A robot's hollow link is open underneath. Service staff need to close it, and to open it again without removing the next link. x = 0 at the shoulder axis, toward the elbow; y across.

- Link outline: round ends of 49 mm radius at x = 0 and 48 mm at x = 225, joined by tangents
- Its rim is recessed 2.5 mm; it is level from x = 168 to 205 and rises 2° from x = 168 toward the shoulder
- M3 threads at (-42, 0), (18, ±42) and (186, ±41)
- The next link turns about x = 225 with a round end of 48 mm radius, and sweeps 1.5 mm below the level part
- Carries an M12 push button at (-8, -22), and inside a 19 g battery on an M4 stud at (135, 22)
- Seen and touched; wiped dry
- 300 a year

The cover has to come straight down past the next link's round end. I cut a notch of 49 mm radius about the elbow axis, which clears that end by 1 mm. The rest of the edge follows the link's outline, so the two read as one surface.

Sheet of 2.5 mm fills the recess flush. 5052 aluminium is cut by laser and takes the single 2° bend at x = 168 without trouble. The edge toward the elbow stops at x = 204.7, a 0.3 mm seam from the link.

All five screws are countersunk. The next link sweeps only 1.5 mm below the level part, and raised heads would catch it at the two screws there. At the three on the slope the gap is 6.7 mm or more, but flush heads are easier to wipe. The button gets a 12.2 mm hole, square to the sloping part. The battery's stud is pressed into a 4 mm hole, so nothing has to be held inside while its nut is tightened. After cutting, the sheet is tumbled to break its edges for hands, then painted.

The model, in CadQuery:

```python
"""Inner cover."""

import math
import cadquery as cq

INNER_L = 225
SHEET = 2.5
SEAM = 0.3
CLEAR = {2: 2.4, 2.5: 2.9, 3: 3.4, 4: 4.5, 5: 5.5, 6: 6.6}
SUNK_HEAD = 2.24
SHOULDER_R = 49
ELBOW_R = 48
INNER_H, INNER_SLOPE, INNER_KINK = 65, 2, 168  # the underside rises from the kink toward the shoulder
NOSE_START, NOSE_NOTCH = 20, 49  # a link's wall comes down to its underside round the next joint, and the cover stops short of that
INNER_SLOPE_SCREWS, INNER_FLAT_SCREWS = [(-42, 0), (18, -42), (18, 42)], [(186, -41), (186, 41)]
BUTTON_AT = (-8, -22)
BUTTON_D = 12
CELL_CLIP_AT = (135, 22)


def polar(r, angle, about=(0, 0)):
    return about[0] + r * math.cos(math.radians(angle)), about[1] + r * math.sin(math.radians(angle))


def below(*points):
    """Points as seen on a workplane that looks down, where y is reversed."""
    return [(x, -y) for x, y in points]


def link_outline(length, r0, r1):
    """Two round ends and their tangents."""
    a = math.degrees(math.acos((r0 - r1) / length))
    return (
        cq.Workplane("XY", origin=(0, 0, -INNER_H - 1))
        .moveTo(*polar(r0, -a))
        .lineTo(*polar(r1, -a, (length, 0)))
        .threePointArc((length + r1, 0), polar(r1, a, (length, 0)))
        .lineTo(*polar(r0, a))
        .threePointArc((-r0, 0), polar(r0, -a))
        .close()
    )


def cover_outline(length, r0, r1):
    """Its notch clears the round end of the next link, so that it comes off with that link in place."""
    height = INNER_H + 1
    start = length - NOSE_START - SEAM
    floor = cq.Workplane("XY", origin=(0, 0, -height))
    end = floor.center(start + r0, 0).rect(2 * r0, 4 * r0).extrude(height)
    notch = floor.center(length, 0).circle(NOSE_NOTCH).extrude(height)
    return link_outline(length, r0, r1).extrude(height).cut(end).cut(notch).edges("|Z and >X").fillet(1)


def underside_profile(rise):
    """A line in the inner link's side view that runs rise above its underside."""
    back, z = -SHOULDER_R - 1, rise - INNER_H
    return [(back, z + (INNER_KINK - back) * math.tan(math.radians(INNER_SLOPE))), (INNER_KINK, z), (INNER_L - NOSE_START, z)]


def bend(rise, r):
    """The start, middle and end of the arc that rounds the line's kink."""
    centre = (INNER_KINK + r * math.tan(math.radians(INNER_SLOPE / 2)), rise - INNER_H + r)
    return [polar(r, -90 - turn, centre) for turn in (INNER_SLOPE, INNER_SLOPE / 2, 0)]


slope = math.radians(INNER_SLOPE)
# the inner link's sloping face
UNDERSIDE = cq.Workplane(
    cq.Plane(
        origin=(INNER_KINK, 0, -INNER_H),
        xDir=(math.cos(slope), 0, -math.sin(slope)),
        normal=(-math.sin(slope), 0, -math.cos(slope)),
    )
).center(-INNER_KINK, 0)
FLAT = cq.Workplane(cq.Plane(origin=(0, 0, -INNER_H), xDir=(1, 0, 0), normal=(0, 0, -1)))

lower, upper = underside_profile(0), underside_profile(SHEET)
lower_bend, upper_bend = bend(0, 2 * SHEET), bend(SHEET, SHEET)

cover = (
    cq.Workplane("XZ", origin=(0, SHOULDER_R + 1, 0))
    .moveTo(*lower[0])
    .lineTo(*lower_bend[0])
    .threePointArc(lower_bend[1], lower_bend[2])
    .lineTo(*lower[-1])
    .lineTo(*upper[-1])
    .lineTo(*upper_bend[2])
    .threePointArc(upper_bend[1], upper_bend[0])
    .lineTo(*upper[0])
    .close()
    .extrude(2 * (SHOULDER_R + 1))
    .intersect(cover_outline(INNER_L, SHOULDER_R, ELBOW_R))
)

cover = cover.copyWorkplane(UNDERSIDE).pushPoints(below(BUTTON_AT)).hole(BUTTON_D + 0.2)
cover = cover.copyWorkplane(UNDERSIDE).pushPoints(below(CELL_CLIP_AT)).hole(4)
cover = cover.copyWorkplane(UNDERSIDE).pushPoints(below(*INNER_SLOPE_SCREWS)).cskHole(CLEAR[3], SUNK_HEAD * 3, 90)
cover = cover.copyWorkplane(FLAT).pushPoints(below(*INNER_FLAT_SCREWS)).cskHole(CLEAR[3], SUNK_HEAD * 3, 90)

result = cover
```
